An electrician opens this cover to connect a motor, and it must seal again each time.

- It closes a box with a rim 110 mm square, corners of 6 mm radius and walls 3 mm thick.
- Four M5 threads, 11 mm deep, lie at ±48, ±48 mm from the centre.
- A loose NBR gasket, 1.5 mm thick, lies on the rim, with 9 mm holes round the threads. It seals best at 1.2 mm and must not be crushed by a heavy hand.
- Live studs at 600 V end 7.5 mm below the rim.
- Up to 30 mm is free above the rim.
- Coolant splash, IP64; nothing should catch on a sleeve or cable.
- 3,000 a year, at low cost.

To keep the cost down, the lid is pressure die cast in A380 so that it needs no machining: its screw holes and wells are cored, and it is then painted. Silicone plugs mask the floors of all four wells, 9.4 mm across, from the paint: the screws bear on bare metal there and tie the lid to the earthed box. Elsewhere only rubber and painted metal touch the box, so with paint under the screw heads too, a loose 600 V lead could make the lid live.

A collar 8.5 mm across stands 1.2 mm down round each screw hole. It passes through the gasket and stops on the box, so the rubber is squeezed by 20% however hard the screws are turned.

The lid is 10.5 mm high and hollow, with a roof and walls of 3 mm. The hollow adds 7.5 mm of air, so the studs end 7.5 + 1.2 + 7.5 = 16.2 mm below the roof. The turned-down walls also stiffen it between screws that are 96 mm apart.

Wells 5 mm deep hide the M5 heads flush with the top. Below them 5.5 mm of metal carries the clamping force, and an M5 x 16 screw still gets 9.3 mm of thread.

CAD program (FreeCAD, mm):

```python
"""Lid, top upward. z = 0 is its underside, 1.2 mm above the box's rim; the collars reach down to the rim."""

import math

import FreeCAD as App
import Part
from FreeCAD import Vector

CLEAR = {2.5: 2.9, 3: 3.4, 4: 4.5, 5: 5.5, 6: 6.6, 8: 9}  # clearance holes
BOX_W = 110
BOX_R = 6
BOX_DRAFT = 3
BOX_WALL = 3
BOX_SCREW = 5
LID_H = 10.5
LID_PITCH = 96
LID_BOSS_R = 6
LID_WELL_D = 10
LID_WELL_DEPTH = 5
LID_GAP = 1.2
LID_STOP_D = 8.5

LID_HOLES = [(x * LID_PITCH / 2, y * LID_PITCH / 2) for x in (-1, 1) for y in (-1, 1)]


def rounded_square(width, z, corner_r):
    h = width / 2
    c = h - corner_r
    up = Vector(0, 0, 1)
    return Part.Wire([
        Part.makeCircle(corner_r, Vector(c, c, z), up, 0, 90),
        Part.makeLine(Vector(c, h, z), Vector(-c, h, z)),
        Part.makeCircle(corner_r, Vector(-c, c, z), up, 90, 180),
        Part.makeLine(Vector(-h, c, z), Vector(-h, -c, z)),
        Part.makeCircle(corner_r, Vector(-c, -c, z), up, 180, 270),
        Part.makeLine(Vector(-c, -h, z), Vector(c, -h, z)),
        Part.makeCircle(corner_r, Vector(c, -c, z), up, 270, 360),
        Part.makeLine(Vector(h, -c, z), Vector(h, c, z)),
    ])


def tub(width, z, depth, degrees, corner_r, edge_r):
    """A square block that narrows from z over depth, with round corners and a round far edge."""
    inset = depth * math.tan(math.radians(degrees))
    near = rounded_square(width, z, corner_r)
    far = rounded_square(width - 2 * inset, z + depth, corner_r - inset)
    block = Part.makeLoft([near, far], True, True)
    far_edges = [e for e in block.Edges if e.CenterOfMass.z > z + depth - 0.01]
    return block.makeFillet(edge_r, far_edges)


room = tub(BOX_W - 2 * BOX_WALL, 0, LID_H - BOX_WALL, BOX_DRAFT, BOX_R - BOX_WALL, 1.5)
for x, y in LID_HOLES:
    room = room.cut(Part.makeCone(LID_BOSS_R + 1.2, LID_BOSS_R + 1.8, LID_H, Vector(x, y, 0)))

seat = LID_H - LID_WELL_DEPTH
lid = tub(BOX_W, 0, LID_H, 1.5, BOX_R, 1).cut(room)
stops = [
    Part.makeCone(LID_STOP_D / 2 - 0.1, LID_STOP_D / 2, LID_GAP, Vector(x, y, -LID_GAP))
    for x, y in LID_HOLES
]
lid = lid.multiFuse(stops).removeSplitter()
# the wells' floors are masked from the paint: the screws earth the lid through them
for x, y in LID_HOLES:
    lid = lid.cut(Part.makeCone(LID_WELL_D / 2 - 0.3, LID_WELL_D / 2, LID_WELL_DEPTH, Vector(x, y, seat)))
    lid = lid.cut(Part.makeCone(CLEAR[BOX_SCREW] / 2 + 0.25, CLEAR[BOX_SCREW] / 2, seat + LID_GAP, Vector(x, y, -LID_GAP)))

result = lid.removeSplitter()
Part.show(result)
```
